A labelling robot's upper works slide on four short rails, so that a setter can suit them to each mould. This part seats one rail on the welded steel frame.

- Datum: the middle of the rail's base, x along the rail.
- Rail: 284 mm long and 23 mm wide, with five M6 screws at 60 mm pitch that reach 12 mm below its base.
- End stops: 20 mm round posts at x = ±152 mm, each on an M8 screw that reaches 10 mm below the base.
- The rail's carriage is 48 mm wide, and its underside runs 5.5 mm above the base.
- The frame's flat top is the 6 mm wall of a tube. It extends 26 mm to one side of the rail's middle and 76 mm to the other.
- All four rails must lie in one plane and parallel, within about 0.03 mm. The whole frame fits on a portal mill.
- Load: 3 kN down and 0.6 kN sideways.
- 240 a year, indoors.

Four seats in one plane cannot survive welding, so the pad has to be finished on the frame. It is S235 bar, 334 x 40 x 20 mm, sawn and welded on. After stress relief the portal mill cuts all four pads from one zero. It is set on the highest pad, so that no shoulder stands further above its seat than planned and touches the carriage.

The cut takes the seat down to 15.5 mm and leaves a shoulder 8.5 mm wide and 4.5 mm high. Its face lies 11.5 mm from the middle, so the 23 mm rail is pressed against it and comes out straight. The carriage runs 5.5 mm above the seat and clears the shoulder by 1 mm.

The 40 mm width stays within the frame's flat top. The length leaves 5 mm beyond each stop post. Five M6 and two M8 threads are tapped from above, since the underside is closed by then. They are 13.5 mm deep, enough for the 12 mm that the rail screws need. The tap drills run through the pad and on into the frame's 6 mm wall, by 1 mm for M6 and 1.75 mm for M8.

The part in CadQuery (millimetres):

```python
"""Rail pad. The origin is the middle of its underside, 15.5 mm below the rail's base."""

import cadquery as cq

SIDES = (-1, 1)
PITCH = {3: 0.5, 4: 0.7, 5: 0.8, 6: 1, 8: 1.25, 10: 1.5, 12: 1.75, 24: 3}  # ISO metric coarse
GUIDE_W = 23  # ISO 12090-1
RAIL_PITCH = 60
STOP_D = 20
SHIFT_RAIL_L = 284
PAD_W, PAD_STOCK, PAD_T = 40, 20, 15.5  # rail seats are milled down after welding and stress relief, which leaves a shoulder for the rail
PAD_THREAD = 13.5  # in the shift's pads, tapped from above on the welded frame


def row(count, pitch, x=0, y=0):
    return [(x + (k - (count - 1) / 2) * pitch, y) for k in range(count)]


def tapped(body, m, points, depth):
    """Threads from the rail seat, drilled through; the drill comes out of the pad's underside."""
    seat = body.copyWorkplane(cq.Workplane("XY", origin=(0, 0, PAD_T)))
    body = seat.pushPoints(points).hole(m, depth)
    seat = body.copyWorkplane(cq.Workplane("XY", origin=(0, 0, PAD_T)))
    return seat.pushPoints(points).hole(round(m - PITCH[m], 1))


def rail_holes(length, x=0):
    return row(int((length - 16) // RAIL_PITCH) + 1, RAIL_PITCH, x)


def seat_bar(length):
    return (
        cq.Workplane("YZ")
        .polyline([
            (-PAD_W / 2, 0),
            (PAD_W / 2, 0),
            (PAD_W / 2, PAD_STOCK),
            (GUIDE_W / 2, PAD_STOCK),
            (GUIDE_W / 2, PAD_T),
            (-PAD_W / 2, PAD_T),
        ])
        .close()
        .extrude(length / 2, both=True)
    )


PAD_BOLTS = {6: rail_holes(SHIFT_RAIL_L), 8: [(i * (SHIFT_RAIL_L + STOP_D) / 2, 0) for i in SIDES]}  # of the rail, and of the stop posts

bar = seat_bar(SHIFT_RAIL_L + 50)
for m, points in PAD_BOLTS.items():
    bar = tapped(bar, m, points, PAD_THREAD)

result = bar
```
